Sixteen thousand drawer knobs a year, eight to a chest, for a mid-priced painted bedroom piece. Buyers expect a knob that feels heavy and solid.

The knob sits on the flat face of a 15 mm thick drawer front, over a 4.5 mm hole. An M4 × 25 screw comes through from inside and stands out 10 mm from the face, which is the datum. Fingers pull straight out, normally with a few newtons; the worst case is 133 N on one knob. The chest's turned legs stand out 34 mm from the same face, and the knob should stay behind them so that it does not catch passers-by. It is handled daily and must not stain or scratch the hand. We have no moulds.

Turning from bar needs no mould and gives solid metal, so the knob is free-cutting brass C360, lacquered against tarnish.

It is 22 mm long, 12 mm short of the legs. From an 11 mm foot, which covers the 4.5 mm hole, it widens to 20 mm and ends in a 4 mm rim. The taper lets fingertips close behind the rim, so the pull does not depend on friction. The rim's outer edge has a 0.8 mm chamfer.

The M4 thread is 12 mm deep for the 10 mm of screw, so the knob tightens on the drawer and not on the thread's end. The 3.3 mm core hole goes on to 14.5 mm to leave room under the tap. At 133 N the screw sees 133/8.8 = 15 MPa, which is slight.

The model, in CadQuery:

```python
"""Knob."""

import cadquery as cq

KNOB_D = 20
KNOB_CHAMFER = 0.8
KNOB_L, KNOB_RIM, KNOB_FOOT_D = 22, 4, 11
KNOB_THREAD = 4
KNOB_CORE = 3.3
KNOB_TAP_DEPTH, KNOB_CORE_DEPTH = 12, 14.5

knob = (
    cq.Workplane("XZ")
    .polyline([
        (0, 0),
        (KNOB_FOOT_D / 2, 0),
        (KNOB_D / 2, KNOB_L - KNOB_RIM),
        (KNOB_D / 2, KNOB_L - KNOB_CHAMFER),
        (KNOB_D / 2 - KNOB_CHAMFER, KNOB_L),
        (0, KNOB_L),
    ])
    .close()
    .revolve(360, (0, 0), (0, 1))
    .faces("<Z").workplane(origin=(0, 0, 0)).hole(KNOB_CORE, KNOB_CORE_DEPTH)
    .faces("<Z").workplane(origin=(0, 0, 0)).hole(KNOB_THREAD, KNOB_TAP_DEPTH)
)

result = knob
```
